A small gear motor winds up the closing spring of a circuit breaker. It needs a pinion on its shaft for the first gear stage.

- Motor shaft: 10 mm in diameter with one flat 4 mm from the axis, over the last 14 mm of its length. The pinion is pressed on.
- Mating wheel: 78 teeth, module 1.5, 20° pressure angle, with a rim 7 mm wide. Its axis is 72 mm from the motor's, and its rim lies near the middle of the flat.
- Motor: 2.5 N m at 110 rpm, for up to 8 s per charge.
- Greased once, then indoors without maintenance.
- 800 pinions a year.

Centre distance and wheel settle the tooth count: 2 × 72 / 1.5 − 78 = 18, which a standard hob cuts without undercutting the teeth.

I make the pinion 14 mm wide, twice the wheel's rim. It then grips the whole flat of the motor shaft, and the wheel may sit about 3 mm to either side without losing contact.

The teeth carry 2.5 / 0.0135 = 185 N. Over the 7 mm of rim in mesh, that bends them with roughly 185 / (7 × 1.5 × 0.31) = 57 MPa. Tempered 42CrMo4 bar takes this without hardening after hobbing, so the gear can't distort and needs no grinding.

The blank is turned, its bore with one flat is broached 0.03 mm under size for the press fit, and the teeth are hobbed. Between bore and tooth root 6.6 mm of steel remain. The pinion is blackened.

The model, in CadQuery:

```python
"""Motor pinion."""

import math
import cadquery as cq


def polar(radius, angle):
    return (radius * math.cos(math.radians(angle)), radius * math.sin(math.radians(angle)))


PRESS = 0.03
SPINDLE = 10
MODULE = 1.5
BACKLASH = 0.1
PINION = 18
GEAR_T = 14


def dee(section, diameter):
    """A bore with one driving flat, which lies at 0.4 diameters from the axis."""
    radius, flat = diameter / 2, 0.4 * diameter
    half = math.sqrt(radius**2 - flat**2)
    return section.moveTo(flat, -half).lineTo(flat, half).threePointArc((-radius, 0), (flat, -half)).close()


def gear(section, teeth):
    """20 degree involute teeth, the first at angle 0."""
    pitch = MODULE * teeth / 2
    base, root, tip = pitch * math.cos(math.radians(20)), pitch - 1.25 * MODULE, pitch + MODULE
    involute = lambda r: math.tan(math.acos(base / r)) - math.acos(base / r)
    half = lambda r: math.degrees((math.pi * MODULE / 2 - BACKLASH) / (2 * pitch) + involute(pitch) - involute(max(r, base)))
    radii = [base + (tip - base) * n / 4 for n in range(5)]
    section = section.moveTo(*polar(root, -half(root)))
    for n in range(teeth):
        middle = 360 * n / teeth
        if n:
            section = section.lineTo(*polar(root, middle - half(root)))
        section = (
            section.lineTo(*polar(base, middle - half(base)))
            .spline([polar(r, middle - half(r)) for r in radii[1:]], includeCurrent=True)
            .threePointArc(polar(tip, middle), polar(tip, middle + half(tip)))
            .spline([polar(r, middle + half(r)) for r in radii[-2::-1]], includeCurrent=True)
            .lineTo(*polar(root, middle + half(root)))
        )
    return section.close()


result = dee(gear(cq.Workplane("XZ"), PINION), SPINDLE - PRESS).extrude(-GEAR_T)
```
